- Holds the stepper motor that turns a wafer-handling arm, and the arm's home sensor.
- Datum: axis of a fixed vertical post; z = 0 at its shoulder. The post is 20 mm thick below and 15.97 mm above.
- A 48-tooth, module 1 gear turns on the post, underside at z = 11. The motor's 24-tooth pinion drives it.
- Motor: NEMA 17, hanging with its face at z = 0; 22 mm spigot, four M3 threads on a 31 mm square, 230 g, 0.26 N m.
- Sensor: M5 x 0.5 thread, 17 mm from the post's axis, at right angles to the motor; it looks up at the gear.
- The angle round the post is set at assembly.
- 120 needed yearly, for a clean room.

The gears fix the motor 24/2 + 48/2 = 36 mm from the post. One plate with both bores cut in the same setup holds that distance, so I mill it from 6061 and anodise it.

It is 74 x 44 x 8 mm. The 16 mm bore drops over the post onto the shoulder, and a single M4 set screw from the end face locks the angle. The drive reacts on the shelf with 0.26 × 2 = 0.52 N m, or 65 N at the post's surface, which the screw can hold.

The heads of two motor screws reach under the gear's teeth, only 3 mm above the plate. An M3 cap head would touch, so all four are countersunk. The sensor's thread uses the full 8 mm, with 2.5 mm of metal left to the edge.

The model, in build123d:

```python
"""Hand shelf."""

from functools import cache
from math import dist
from build123d import *

ADD, CUT = Mode.ADD, Mode.SUBTRACT
UP, DOWN, RIGHT, LEFT, BACK, FRONT = (0, 0, 1), (0, 0, -1), (1, 0, 0), (-1, 0, 0), (0, 1, 0), (0, -1, 0)
TURN = {UP: Rot(0, 0, 0), DOWN: Rot(180, 0, 0), RIGHT: Rot(0, 90, 0), LEFT: Rot(0, -90, 0), BACK: Rot(-90, 0, 0), FRONT: Rot(90, 0, 0)}
STANDING = (Align.CENTER, Align.CENTER, Align.MIN)


def pm(half, middle=0):
    return middle - half, middle + half


def grid(us, vs):
    return [(u, v) for u in us for v in vs]


def around(centres, pattern):
    return [(a + u, b + v) for a, b in centres for u, v in pattern]


def rect(x0, x1, y0, y1, r=0):
    return [(x0, y0, r), (x1, y0, r), (x1, y1, r), (x0, y1, r)]


def at_z(pattern, z):
    return [(x, y, z) for x, y in pattern]


def aim(points, way=UP, frames=(Location(),)):
    """Places at the points of each frame, their z axes along the way."""
    return [frame * Pos(*p) * TURN[way] for frame in frames for p in points]


CLEARANCE = {2: 2.4, 2.5: 2.9, 3: 3.4, 4: 4.5, 5: 5.5, 6: 6.6, 8: 9}
NEMA17 = grid(pm(15.5), pm(15.5))
MODULE = 1
PINION_TEETH = 24
HAND_TEETH = 48
HAND_MOTOR = (-MODULE * (PINION_TEETH + HAND_TEETH) / 2, 0)
HAND_SENSOR = (0, 17)


def section(axis, at):
    return {"x": Plane.YZ.offset(at), "y": Plane.XZ.offset(-at), "z": Plane.XY.offset(at)}[axis]


def outline(points, plane=Plane.XY):
    """A sketch through the corners (u, v) or (u, v, radius)."""
    with BuildSketch(plane) as sketch:
        with BuildLine():
            Polyline(*[p[:2] for p in points], close=True)
        make_face()
        for r in sorted({p[2] for p in points if len(p) > 2 and p[2]}):
            fillet([v for v in sketch.vertices() if any(p[2:] == (r,) and dist(p[:2], (v.X, v.Y)) < 1e-4 for p in points)], r)
    return sketch.sketch


def push(sketch, length, axis, mode):
    extrude(sketch, length, dir={"x": RIGHT, "y": BACK, "z": UP}[axis], mode=mode)


def slab(points, start, end, axis="z", mode=ADD):
    """An outline extruded along an axis; it is drawn in (x, y), (x, z) or (y, z)."""
    push(outline(points, section(axis, start)), end - start, axis, mode)


def rods(d, length, points, way=UP, mode=ADD):
    with Locations(*aim(points, way)):
        Cylinder(d / 2, length, align=STANDING, mode=mode)


def disc(d, z0, z1, mode=ADD):
    rods(d, z1 - z0, [(0, 0, z0)], UP, mode)


def drill(d, depth, points, way=DOWN):
    rods(d, depth, points, way, CUT)


def sunk_holes(m, depth, points, way=DOWN):
    """Holes for ISO 10642 heads."""
    drill(CLEARANCE[m], depth, points, way)
    with Locations(*aim(points, way)):
        Cone(1.12 * m, m / 2, 0.62 * m, align=STANDING, mode=CUT)


@cache
def make_hand_shelf():
    with BuildPart() as p:
        slab(rect(HAND_MOTOR[0] - 22, 16, -22, 22, 4), 0, 8)
        disc(16, 0, 8, CUT)
        drill(22.1, 8, at_z([HAND_MOTOR], 8))
        sunk_holes(3, 8, at_z(around([HAND_MOTOR], NEMA17), 8))
        drill(4, 9, [(16, 0, 4)], LEFT)
        drill(5, 8, at_z([HAND_SENSOR], 8))
    return p.part


result = make_hand_shelf()
```
